- Ties the tops of two sliding rods on a sampler's needle lift, and shows a sensor whether a plate is there: when the rods rise by a few millimetres, the sensor must lose its target.
- Datum: the needle's axis, on the lift's flat top.
- Rods: 3 mm ground pins at x 10, y ±5, to be held firmly. Springs pull them down with about 5 N, and this part rests on the lift's top as their stop.
- Sensor: inductive, 5 mm across, at x 15, y -14, its face 0.5 mm below the top. It sees mild steel at 1.5 mm.
- Room: a needle holder comes down as far right as x 5.5; the lift steps up at y 10 and ends at x 20.
- Splashes of buffer and water. 1,000 a year.

Tie, stop and sensor target can be one flat plate. It must be metal for the inductive sensor and mustn't rust: stainless steel 304. This grade shortens the sensor's range to roughly 1 mm, still twice the gap of 0.5 mm. A rise of 1 mm or more then switches it.

The plate is 12.8 x 27 mm. It runs from y -18, past the sensor, to y 9, 1 mm short of the step. In x it lies between 6.2 and 19, so it clears the needle holder by 0.7 mm and covers the sensor's whole face.

It is laser-cut from 3 mm sheet. The rod holes are then drilled and reamed to 2.97 mm, and grip the pins over one diameter. The load of 5 N hardly stresses it. It is pressed on last, once the rods have been pushed up through the lift.

CAD program (FreeCAD, mm):

```python
"""Stripper yoke. Joins the rods' tops, and covers the plate sensor while the rods hang free."""

import FreeCAD as App
import Part
from FreeCAD import Vector

SIDES = -1, 1
LIFT_X = (-19, 20)
LIFT_STEP_Y = 10
PLATE_SENSOR_AT = (15, -14)
STRIPPER_X, STRIPPER_Y, STRIPPER_ROD, STRIPPER_T = 10, 5, 3, 3
PRESS = 0.03


def oblong(u, v, height, r):
    """A box on z = 0 that spans u in x and v in y; r is the radius of its upright edges."""
    box = Part.makeBox(u[1] - u[0], v[1] - v[0], height, Vector(u[0], v[0], 0))
    return box.makeFillet(r, [e for e in box.Edges if e.BoundBox.ZLength > height / 2])


def stripper_holes():
    return [Part.makeCylinder((STRIPPER_ROD - PRESS) / 2, STRIPPER_T, Vector(STRIPPER_X, s * STRIPPER_Y, 0)) for s in SIDES]


yoke = oblong((STRIPPER_X - 3.8, LIFT_X[1] - 1), (PLATE_SENSOR_AT[1] - 4, LIFT_STEP_Y - 1), STRIPPER_T, 2)
yoke = yoke.cut(stripper_holes())

result = yoke
Part.show(result)
```
